The tailplane's lower left skin has to give access to the elevator's servo. Datum: centreline, leading edge at the root, mid-plane; millimetres aft, then out.

The leading edge runs straight from (0, 0) to (62, 357). The elevator's hinge line is at 155, and the skin must stay 0.5 ahead of it. The section is symmetric: nose radius 4.5, faces opening at 5° each, then closing at 3° each to 1.2 thick at 216, with R230 between.

On this side two M3 screws, put in from above, hold the tailplane, at (31, 17) and (122, 17). Their heads stay above this skin. A servo 40 long over its lugs goes in from below on a 46 x 59 cover, centred at (115, 74), 46 being fore and aft. The cover's screws, 2.2 mm on a 34 x 52.5 grid, go into a frame bonded inside. The servo's lead, with a 6.5 x 4 plug, enters at (105, 28).

A gram here costs about eight at the battery. 40 a year.

Mass this far aft is expensive, so I use 0.5 mm birch plywood. Its faces are flat but for the bends at crest and nose, so it is cut flat by laser, holes included, and bent hot over a form. Paint seals it, except where it is bonded.

The servo's opening is 42 x 46 with R2 corners. It passes the 40 mm lugs with 1 to spare at each end. The 46 x 59 cover overlaps it by 2 fore and aft and by 6.5 at the sides, where its screws sit. Four 2.6 holes let those screws through to the frame inside, so the thin skin carries no thread.

The lead's hole is 8.4, since the plug measures 7.6 across its corners. The two tailplane screws pass through 6.4 holes, with 1.7 to spare all round. The rear edge is cut 154.5 aft, 0.5 ahead of the hinge line.

The model, in build123d:

```python
"""Tailplane servo skin. x runs forward from the wing's leading edge, so the brief's datum lies at x = -954; y runs out to the left, z up from the mid-plane."""

import math
from functools import cache
from build123d import *

SIDES = (1, -1)  # left, right
SKIN = 0.5
NOSE_R = 4.5  # of the leading edge
TAIL_NOSE_ANGLE, TAIL_REAR_ANGLE, TAIL_CREST_R, TAIL_EDGE = 5, 3, 230, 1.2
TAILPLANE = (0, 357, -954, -1016, -1170)  # root y, tip y, leading edge at root and tip, trailing edge
FLAP_CHORD = 61
TAIL_CENTRE_Y = 22
TAIL_SCREW_XS = (-985, -1076)
TAIL_SCREW_Y = 17
ELEVATOR_HORN_Y = 90
ELEVATOR_LEAD_X = -1059
PLUG_HOLE = 8.4
BIG_SERVO = dict(length=29, width=13, offset=7.5, lugs=40, pitch=34.5, below=20, arm_z=8)
TAIL_REACH = 47.5
BAY = (42, 46)
COVER_SCREWS = (34, 52.5)
COVER_SHIFT = 16
HINGE_GAP = 0.5
X = Vector(1, 0, 0)
Z = Vector(0, 0, 1)
ALL = (-2000, 2000)
CUT, KEEP = Mode.SUBTRACT, Mode.INTERSECT
UP = (Align.CENTER, Align.CENTER, Align.MIN)


def tan(degrees):
    return math.tan(math.radians(degrees))


def at(origin, up=Z, along=None):
    """The place whose z points up and whose x points along."""
    return Plane(origin, x_dir=along, z_dir=up).location


def block(xs, ys, zs, mode=Mode.ADD):
    """A box between limits."""
    with Locations((sum(xs) / 2, sum(ys) / 2, sum(zs) / 2)):
        Box(*(abs(b - a) for a, b in (xs, ys, zs)), mode=mode)


def boss(start, way, diameter, length, mode=Mode.ADD):
    """A cylinder from a point along a direction."""
    with Locations(at(start, way)):
        Cylinder(diameter / 2, length, align=UP, mode=mode)


def hole(start, way, diameter, depth):
    boss(start, way, diameter, depth, CUT)


def window(place, size, radius, depth, mode=CUT):
    """A rounded rectangle, or a circle, drawn out evenly to both sides of a place."""
    with BuildSketch(Plane(place)) as outline:
        Circle(radius) if math.isclose(2 * radius, size[0]) else RectangleRounded(*size, radius)
    extrude(outline.sketch, depth / 2, both=True, mode=mode)


def grid(size, middle=(0, 0)):
    return [(middle[0] + i * size[0] / 2, middle[1] + j * size[1] / 2) for i in SIDES for j in SIDES]


def blended(root, tip, radii, inset):
    """The tapering body between two foils, with its long edges blended, and shrunk by inset."""
    with BuildPart() as form:
        ConvexPolyhedron([*root, *tip])
        for a, b, radius in zip(root, tip, radii):
            if radius:
                fillet(form.edges().sort_by_distance((a + b) / 2)[0], radius)
        if inset:
            offset(amount=-inset, kind=Kind.INTERSECTION)
    return form.part


def skins(outside, inside, span, trailing):
    """The lower and the upper skin of a panel; they meet along the leading edge."""
    with BuildPart() as shell:
        add(outside)
        add(inside, mode=CUT)
        block(ALL, span, ALL, KEEP)
        split(bisect_by=trailing)
        nose = min(shell.faces().filter_by(GeomType.CYLINDER), key=lambda face: face.radius).axis_of_rotation
        with Locations(at(nose.position, nose.direction.cross(X), nose.direction)):
            Box(5000, 4 * NOSE_R, 0.02, mode=CUT)
    return shell.solids().sort_by(Axis.Z)


def cover_place(hinge, reach, hand=1):
    """A servo cover's place, from its horn's: x forward along the skin, y along the hinge, z into the panel."""
    return hinge * Location((reach - BIG_SERVO["offset"], -hand * COVER_SHIFT, 0), (0, 0, 0 if hand > 0 else 180))


def bay_opening(place):
    """The opening under a cover, and the holes of its screws."""
    window(place, BAY, 2, 4)
    with Locations(place):
        for x, y in grid(COVER_SCREWS):
            hole((x, y, -2), Z, 2.6, 4)


def leading_x(panel, y):
    root, tip, root_x, tip_x, edge = panel
    return root_x + (tip_x - root_x) * (y - root) / (tip - root)


def tail_foil(panel, y):
    nose = leading_x(panel, y) + NOSE_R / math.sin(math.radians(TAIL_NOSE_ANGLE)) - NOSE_R
    tail = panel[4] - TAIL_EDGE / 2 / tan(TAIL_REAR_ANGLE)
    crest = (nose - tail) * tan(TAIL_REAR_ANGLE) / (tan(TAIL_REAR_ANGLE) + tan(TAIL_NOSE_ANGLE))
    half = crest * tan(TAIL_NOSE_ANGLE)
    return [Vector(tail, y, 0), Vector(nose - crest, y, -half), Vector(nose, y, 0), Vector(nose - crest, y, half)]


@cache
def tail_form(panel, inset=0):
    return blended(tail_foil(panel, panel[0] - 3), tail_foil(panel, panel[1] + 3), (0, TAIL_CREST_R, NOSE_R, TAIL_CREST_R), inset)


def tail_hinge(panel, y):
    """On the lower skin at the hinge: x forward along that skin, z into the panel."""
    return Location((panel[4] + FLAP_CHORD, y, -TAIL_EDGE / 2 - FLAP_CHORD * tan(TAIL_REAR_ANGLE)), (0, TAIL_REAR_ANGLE, 0))


@cache
def tail_skins(panel):
    return skins(tail_form(panel), tail_form(panel, SKIN), panel[:2], Plane.YZ.offset(panel[4] + FLAP_CHORD + HINGE_GAP))


def tailplane_skin(number):
    with BuildPart() as skin:
        add(tail_skins(TAILPLANE)[number])
        for x in TAIL_SCREW_XS:
            hole((x, TAIL_SCREW_Y, -20), Z, 6.4, 40)
    return skin.part


with BuildPart() as skin:
    add(tailplane_skin(0))
    bay_opening(cover_place(tail_hinge(TAILPLANE, ELEVATOR_HORN_Y), TAIL_REACH))
    hole((ELEVATOR_LEAD_X, TAIL_CENTRE_Y + 6, 0), -Z, PLUG_HOLE, 20)

result = skin.part
```
